In a platform's girder, flat truss panels stand on edge in parallel rows, and their thin top chords could bow sideways. This part ties two neighbouring chords together in plan, over one bay. The chords are 9 mm high and 3 mm thick, with facing sides 67 mm apart. Cross frames or collars close the bay at both ends, 342 mm apart. Each chord is pressed lengthwise with up to 190 N when the levels below hang from the platform. Thirty are needed a year, for indoor use.

Alone, a 9 x 3 mm chord over a 342 mm bay buckles sideways at π²EI/L² = 360 N. That covers 190 N, but leaves the rows free to lean. A zigzag between the chords makes the pair a truss in plan.

It is one laser-cut piece of 3 mm S235, 336 x 67 mm, which leaves 3 mm at each end. Four bars, 7 mm wide, run between five pads of 14 x 9 mm. The pads lie alternately against one chord and the other and are welded there.

Each chord is then held every 161 mm, and its buckling load rises to about 1,600 N. At 3 mm the sheet fits within the chord's 9 mm height, so nothing stands above the girder.

The part in CadQuery (millimetres):

```python
"""Sway brace."""

from math import atan2, degrees, hypot
import cadquery as cq

BAY = 345
PANEL_T = 3
PANEL_L = BAY - PANEL_T
CHORD, WEB_BAR = 9, 7
ROWS = (-105, -35, 35, 105)
SWAY_L, SWAY_BARS = PANEL_L - 6, 4

rows = ROWS

gap, run = rows[1] - rows[0] - PANEL_T, (SWAY_L - 2 * WEB_BAR) / SWAY_BARS
rise = gap - WEB_BAR

result = (
    cq.Workplane("XY")
    .pushPoints([((k - SWAY_BARS / 2) * run, -(-1) ** k * (gap - CHORD) / 2) for k in range(SWAY_BARS + 1)])
    .rect(2 * WEB_BAR, CHORD)
    .extrude(PANEL_T)
)
for k in range(SWAY_BARS):
    bar = (
        cq.Workplane("XY")
        .rect(hypot(run, rise) - WEB_BAR / 2, WEB_BAR)
        .extrude(PANEL_T)
        .rotate((0, 0, 0), (0, 0, 1), (-1) ** k * degrees(atan2(rise, run)))
        .translate(((k + 0.5 - SWAY_BARS / 2) * run, 0, 0))
    )
    result = result.union(bar)
```
